This plate carries the right side of a model helicopter's belt-driven tail. From the tail shaft's axis, with the inner face as reference: a flanged bearing of 5 mm outside diameter sits on the axis. Three M2 x 16 screws arrive through an opposite plate 2.5 mm thick and a 10 mm gap, two of them 25.5 mm ahead (5.2 mm above and 7.2 mm below) and one 11 mm behind. A 2 mm belt roller pin stands 9.5 mm ahead and 4.7 mm above.

A pitch bellcrank also pivots on it, on an upright M1.6 shoulder screw fitted from below. The screw is 12 mm ahead of the shaft and 8.3 mm outboard of the inner face, and its shoulder seats 4.5 mm below the shaft. A stalled servo loads the bellcrank with 17 N fore and aft, 14.9 mm below the shaft's axis, and 23 N sideways, 4.4 mm below it. Plan for 3,000 a year.

Shaft, roller and bellcrank must keep their places relative to each other, so one piece holds all three. It is milled from flat 6061-T6 bar, down to a 2.5 mm plate with a bracket left standing. A screwed-on bracket would save metal but add a joint in the steering.

The bracket is 4.4 x 4.6 mm and stands 8 mm out from the plate. Its underside gives the shoulder screw a flat seat 4.5 mm below the shaft, and the M1.6 thread runs up through it. At its root, 17 N x 5.8 mm and 23 N x 2.2 mm bend it to about 10 MPa, and 17 N x 12.7 mm twists it to about 12 MPa, both low for this alloy.

The three screw holes are tapped M2 in the plate, so no nuts are needed. The bearing seat is 5.02 mm and the pin's hole 2.03 mm, both sized for retaining compound.

The part in FreeCAD (millimetres):

```python
"""Right tail plate. The origin is on the tail shaft's axis, in the outer face; x points aft, y up and z inboard, so the inner face is at z = 2.5."""

import FreeCAD as App
import Part
from FreeCAD import Vector

pivot_bearing = (2, 5, 2.5)  # MR52
bond = 0.02
pivot_seat_d = pivot_bearing[1] + bond
roller_off = 5.7
roller_pin = (2, 14)
boom_z = 88
tail_x, tail_z, tail_y = 380, boom_z + 1, 26
case_af = 10
case_screws_x = 354.5
case_screw_off = 6.2
plate_t, plate_disc_r, post_x, tail_roller_x, tail_pin_hole = 2.5, 9.5, 11, -9.5, roller_pin[0] + 0.03
tail_link_l = 7.5
yoke_h = 3.4
ring_w = 3.6
crank_out = 12
crank_seat = -4.5
crank_y = tail_y - tail_link_l - yoke_h - ring_w / 2
bracket_size, bracket_at = (4.4, 4.6), case_af / 2 + plate_t - crank_y  # on the right plate, for the bellcrank


def upright_edges(shape):
    return [e for e in shape.Edges if e.BoundBox.ZLength > 1]


def rounded(points, radius, height):
    corners = [Vector(x, y, 0) for x, y in points]
    prism = Part.Face(Part.makePolygon(corners + corners[:1])).extrude(Vector(0, 0, height))
    return prism.makeFillet(radius, upright_edges(prism))


plate_screws = [(case_screws_x - tail_x, boom_z - tail_z + s * case_screw_off) for s in (1, -1)] + [(post_x, 0)]
tail_roller = (tail_roller_x, boom_z - tail_z + roller_off)


def tail_plate_outline():
    """Seen from the left, about the tail shaft."""
    disc_x = case_screws_x - tail_x
    points = [(disc_x, -4.5), (2, -4.5), (post_x + 3, -2.4), (post_x + 3, 2.4), (-2, 7.6), (disc_x, 7.6)]
    disc = Part.makeCylinder(plate_disc_r, plate_t, Vector(disc_x, boom_z - tail_z, 0))
    outline = rounded(points, 2.2, plate_t).fuse(disc).removeSplitter()
    edges = [
        e for e in upright_edges(outline)
        if len(e.Vertexes) == 2
        and disc_x + 3 < e.CenterOfMass.x < disc_x + plate_disc_r
        and abs(e.CenterOfMass.y) > 4
    ]
    return outline.makeFillet(3, edges)


def tail_plate(screw_hole):
    holes = [(0, 0, pivot_seat_d)]
    holes += [(x, y, screw_hole) for x, y in plate_screws]
    holes.append((*tail_roller, tail_pin_hole))
    plate = tail_plate_outline()
    for x, y, d in holes:
        plate = plate.cut(Part.makeCylinder(d / 2, plate_t + 2, Vector(x, y, -1)))
    return plate


# bracket for the bellcrank
bracket_h = bracket_size[0] / 2 - bracket_at
x0, x1 = -crank_out - bracket_size[0] / 2, -crank_out + bracket_size[0] / 2
y0, y1 = crank_seat, crank_seat + bracket_size[1]
bracket = rounded([(x0, y0), (x1, y0), (x1, y1), (x0, y1)], 0.5, bracket_h)
bracket = bracket.translated(Vector(0, 0, -bracket_h))
bracket = bracket.cut(
    Part.makeCylinder(0.8, bracket_size[1] + 2, Vector(-crank_out, crank_seat - 1, bracket_at), Vector(0, 1, 0))
)

result = tail_plate(2).fuse(bracket).removeSplitter()
Part.show(result)
```
